The wheels of a small self-driving forklift slide onto keyed axles. One part at the end of each axle must keep the wheel on and clamp its thin outer cover.

1. The cover is 2 mm sheet with a 30.2 mm hole. It lies on the hub, and its outer face is flat out to a radius of 36 mm.
2. The axle ends 1 mm below that face and has an M10 thread, 22 mm deep, in its centre.
3. Nothing may stand more than 18 mm above the cover's flat, or the machine gets wider.
4. The slanted rollers push the wheel along its axle with up to 1.1 kN. Allow 20 kN of screw preload.
5. It must come off with a hand tool on site, after months in wet cement dust.
6. 120 are needed a year.

The part bridges a 30.2 mm hole and presses on a soft sheet, so it needs area and thickness. At 58 mm across it stays on the cover's flat, with 7 mm to spare all round. The ring outside the hole has about 1,930 mm², so 20 kN presses on the cover with only 10 MPa.

It is 8 mm thick. That takes the head of a countersunk M10 screw flush, so nothing catches on rubble and the height stays well inside the 18 mm. A 25 mm screw then has 16 mm of thread in the axle. As the axle ends 1 mm short, the washer clamps the wheel and never bottoms on the axle.

I turn it on the end of a C45 bar and part it off: hole, countersink and a 2 mm outer chamfer in one chucking. Zinc plating keeps the seat from rusting fast.

The part in build123d (millimetres):

```python
"""Wheel washer."""

from build123d import *

WASHER_D, WASHER_T = 58, 8
CLEAR = {3: 3.4, 4: 4.5, 5: 5.5, 6: 6.6, 8: 9, 10: 11, 12: 13.5, 16: 17.5}


def shape(points, mode=Mode.ADD):
    """A polygon of the open sketch."""
    area = sum(a[0] * b[1] - a[1] * b[0] for a, b in zip(points, points[1:] + points[:1]))
    Polygon(*(points if area > 0 else points[::-1]), align=None, mode=mode)


def half_section(points):
    """The half section of a round piece, as radius and height."""
    with BuildSketch(Plane.XZ) as section:
        shape(points)
    return section.sketch


r, hole, sink = WASHER_D / 2, CLEAR[10] / 2, 1.12 * 10
with BuildPart() as washer:
    revolve(half_section([(hole, 0), (r, 0), (r, WASHER_T - 2), (r - 2, WASHER_T), (sink, WASHER_T), (hole, WASHER_T - sink + hole)]), Axis.Z)

result = washer.part
```
